This is the lower deck of a six-rotor drone's hub. It ties six arm blocks together and carries the payload. Datum: hub centre, nose toward +y.

- Arm blocks, 36 long × 38 wide, sit at radius 96, every 60° from +x. Each has M3 threads on 27 (along) × 31 (across), and a key 28 × 6, 1 high, centred at radius 98.
- Each block's two pinch bolts, ±5.5 along and 15.5 anticlockwise of its middle, have 5.5 mm heads that must bear on the block itself.
- M3 standoffs: (±55, 0) and (±10, −125).
- Two upright 2 mm camera plates at x ±10.5 have 6 mm tenons at y 100 and 112.
- Boards at (0, 0) and (0, −72) have M3 holes on 20 to 30.5 mm squares.
- 10 kg hangs on four straps, 25 mm wide.
- The camera looks out past y 117.
- Outdoor use; 300 a year.

The payload decides where the straps go. A thin plate is stiff only near the arm blocks, so the four strap slots lie beside the two side blocks, starting 5 mm from their flanks. Each carries 98 / 4 = 25 N. They are 26 mm long, which leaves a rim of about 5 mm outside them.

The plate is drilled and routed from 2 mm FR4. It flares into six lobes that cover the blocks, with a tab at the nose for the camera and one at the tail for the standoffs.

Each keyway has 0.2 mm of play and aims its block. The pinch bolts pass through 6 mm holes, so their heads reach the metal and do not squeeze the laminate. Diagonal slots take every board square from 20 to 30.5 mm. Cross cuts at the mortise ends clear the square tenon corners, which a round cutter would otherwise leave fouled. Four windows between the arms stop short of the strap slots.

The model, in CadQuery:

```python
"""Bottom plate."""

from math import cos, radians, sin, sqrt
import cadquery as cq

ARMS = 6
ARM_STEP = 360 / ARMS
PLATE_T = 2  # top, bottom and camera plates
EDGE_R = 1.5  # small corners of routed plates
M3_CLEAR = 3.4
HEAD_CLEAR_D = 6  # passes a screw's head
CLAMP_BOLT_PITCH = 31  # across the tube
ROOT_R = 96  # hub centre to the middle of each arm block
ROOT_SCREW_PITCH = 27  # along the tube
ROOT_BOLT_PITCH = 11
KEY_L, KEY_W, KEY_X, KEY_PLAY = 28, 6, 2, 0.2  # aims the clamp in the bottom plate; off centre, so that it fits one way only
ROOT_SCREW_HOLES = [(a * ROOT_SCREW_PITCH / 2, b * CLAMP_BOLT_PITCH / 2) for a, b in ((-1, -1), (1, -1), (1, 1), (-1, 1))]
ROOT_BOLT_HOLES = [(a * ROOT_BOLT_PITCH / 2, CLAMP_BOLT_PITCH / 2) for a in (-1, 1)]
LOBE_R, LOBE_W, LOBE_FLARE = 117, 35, 30
WAIST_R, WAIST_BLEND_R = 98, 45
SHOULDER_Y = 109
TAB_ROOT_W = 58.5
NOSE_Y, NOSE_W = 119, 56
NOSE_NOTCH_W, NOSE_NOTCH_Y = 6, 103
TAIL_Y, TAIL_W, TAIL_CORNER_R = -130, 54.5, 5
TAIL_NOTCH_W, TAIL_NOTCH_Y = 4, -104
STACK_PITCH, STACK_LEAST_PITCH = 30.5, 20  # board patterns 30.5, 25.5 and 20 square
SLOT_W = 3.2
STRAP_W = 5.5
OUTER_STRAP_X = 77
CROSS_X = 55
TAIL_POST_PITCH, TAIL_POST_Y = 20, -125
WINDOW_SIDE, TAIL_WINDOW_SIDE = 17.5, 22  # edges of the bottom plate's windows, from the line midway between two arms
WINDOW_FROM, WINDOW_TO, WINDOW_X, WINDOW_R = 49, 79, 70, 4
BOTTOM_SLOT_L, BOTTOM_SLOT_W = 38, 9
BOTTOM_STRAP_L, BOTTOM_STRAP_Y = 26, 37  # short of the rim, which carries the payload
TRANSMITTER_Y = -72
STANDOFFS = [(-CROSS_X, 0), (CROSS_X, 0), (-TAIL_POST_PITCH / 2, TAIL_POST_Y), (TAIL_POST_PITCH / 2, TAIL_POST_Y)]
CAMERA_W = 19  # micro camera standard
CAMERA_Y = 106  # midway between the tenons
TENON_PITCH, TENON_L = 12, 6
TENON_PLAY = 0.3
RELIEF_W, RELIEF_L = 1.6, 4.4  # cross cuts that clear the corners of each mortise
CAMERA_PLATE_X = (CAMERA_W + PLATE_T) / 2


def on_arm(angle, along, across=0):
    """The place in plan that lies along and across the line leaving the hub centre at this angle."""
    a = radians(angle)
    return along * cos(a) - across * sin(a), along * sin(a) + across * cos(a)


def on_all_arms(holes):
    """Holes (along, across) from the middle of an arm block, repeated on every arm."""
    return [on_arm(i * ARM_STEP, ROOT_R + x, y) for i in range(ARMS) for x, y in holes]


def rounded_plate(corners):
    """A plate through corners (x, y, radius)."""
    body = cq.Workplane("XY").polyline([(x, y) for x, y, _ in corners]).close().extrude(PLATE_T)
    for x, y, radius in corners:
        body = body.edges(cq.selectors.NearestToPointSelector((x, y, PLATE_T / 2))).fillet(radius)
    return body


def hub_plate():
    """Six flared lobes with a waist between them, and a notched tab at nose and tail."""
    half = LOBE_W / 2
    flank = (on_arm(-ARM_STEP / 2, LOBE_R, half)[0] - WAIST_R) / cos(radians(LOBE_FLARE + ARM_STEP / 2))
    foot = (LOBE_R - flank * cos(radians(LOBE_FLARE)), half + flank * sin(radians(LOBE_FLARE)))
    shoulder_x = (LOBE_R - SHOULDER_Y * sin(radians(ARM_STEP))) / cos(radians(ARM_STEP))
    root_x = TAB_ROOT_W / 2
    side = [
        (*on_arm(0, LOBE_R, half), EDGE_R),
        (*on_arm(0, *foot), WAIST_BLEND_R),
        (*on_arm(ARM_STEP, foot[0], -foot[1]), WAIST_BLEND_R),
        (*on_arm(ARM_STEP, LOBE_R, -half), EDGE_R),
        (shoulder_x, SHOULDER_Y, EDGE_R),
    ]
    nose = [
        (root_x + NOSE_NOTCH_W, SHOULDER_Y, EDGE_R),
        (root_x + NOSE_NOTCH_W, NOSE_NOTCH_Y, EDGE_R),
        (root_x, NOSE_NOTCH_Y, EDGE_R),
        (NOSE_W / 2, NOSE_Y, EDGE_R),
    ]
    tail = [
        (TAIL_W / 2, TAIL_Y, TAIL_CORNER_R),
        (root_x, TAIL_NOTCH_Y, EDGE_R),
        (root_x + TAIL_NOTCH_W, TAIL_NOTCH_Y, EDGE_R),
        (root_x + TAIL_NOTCH_W, -SHOULDER_Y, EDGE_R),
    ]
    right = tail + [(x, -y, r) for x, y, r in reversed(side)] + side + nose
    return rounded_plate(right + [(-x, y, r) for x, y, r in reversed(right)])


def hub_openings():
    """What both hub plates have in line: screw holes for the clamps and standoffs, and mortises."""
    mortise_l = TENON_L + TENON_PLAY
    relief_y = (mortise_l - RELIEF_W) / 2
    mortises = [(a * CAMERA_PLATE_X, CAMERA_Y + b * TENON_PITCH / 2) for a in (-1, 1) for b in (-1, 1)]
    return (
        cq.Workplane("XY")
        .pushPoints(on_all_arms(ROOT_SCREW_HOLES) + STANDOFFS)
        .circle(M3_CLEAR / 2)
        .extrude(PLATE_T)
        .pushPoints(mortises)
        .rect(PLATE_T + TENON_PLAY, mortise_l - RELIEF_W)
        .extrude(PLATE_T)
        .pushPoints([(x, y + c * relief_y) for x, y in mortises for c in (-1, 1)])
        .slot2D(RELIEF_L, RELIEF_W)
        .extrude(PLATE_T)
    )


def hub_windows():
    """Four windows of the bottom plate, between the arms and clear of the strap slots."""
    windows = cq.Workplane("XY")
    for angle, side, far_side in ((ARM_STEP / 2, -WINDOW_SIDE, WINDOW_SIDE), (-ARM_STEP / 2, -TAIL_WINDOW_SIDE, WINDOW_SIDE)):
        windows = windows.polyline([
            on_arm(angle, WINDOW_FROM, side),
            on_arm(angle, WINDOW_TO, side),
            on_arm(angle, WINDOW_TO, far_side),
            on_arm(angle, WINDOW_FROM, far_side),
        ]).close()
    return (
        windows.extrude(PLATE_T)
        .intersect(cq.Workplane("XY").rect(2 * WINDOW_X, 2 * LOBE_R).extrude(PLATE_T))
        .edges("|Z")
        .fillet(WINDOW_R)
        .mirror("YZ", union=True)
    )


plate = hub_plate().cut(hub_openings()).cut(hub_windows())

# Keyways of the root clamps, and holes that let their bolts bear on the metal
plate = (
    plate.polarArray(ROOT_R + KEY_X, 0, 360, ARMS)
    .slot2D(KEY_L + KEY_PLAY, KEY_W + KEY_PLAY)
    .pushPoints(on_all_arms(ROOT_BOLT_HOLES))
    .circle(HEAD_CLEAR_D / 2)
    .cutBlind(PLATE_T)
)

# Centre slot, and the payload's strap slots beside the root clamps
plate = (
    plate.pushPoints([(0, 0)])
    .slot2D(BOTTOM_SLOT_L, BOTTOM_SLOT_W, 90)
    .rarray(2 * OUTER_STRAP_X, 2 * BOTTOM_STRAP_Y, 2, 2)
    .slot2D(BOTTOM_STRAP_L, STRAP_W, 90)
    .cutBlind(PLATE_T)
)

# Stations of the flight controller and the video transmitter
near, far = STACK_LEAST_PITCH / sqrt(2), STACK_PITCH / sqrt(2)
for y in (0, TRANSMITTER_Y):
    plate = plate.cut(
        cq.Workplane("XY", origin=(0, y, 0))
        .polarArray((near + far) / 2, 45, 360, 4)
        .slot2D(far - near + SLOT_W, SLOT_W)
        .extrude(PLATE_T)
    )

result = plate
```
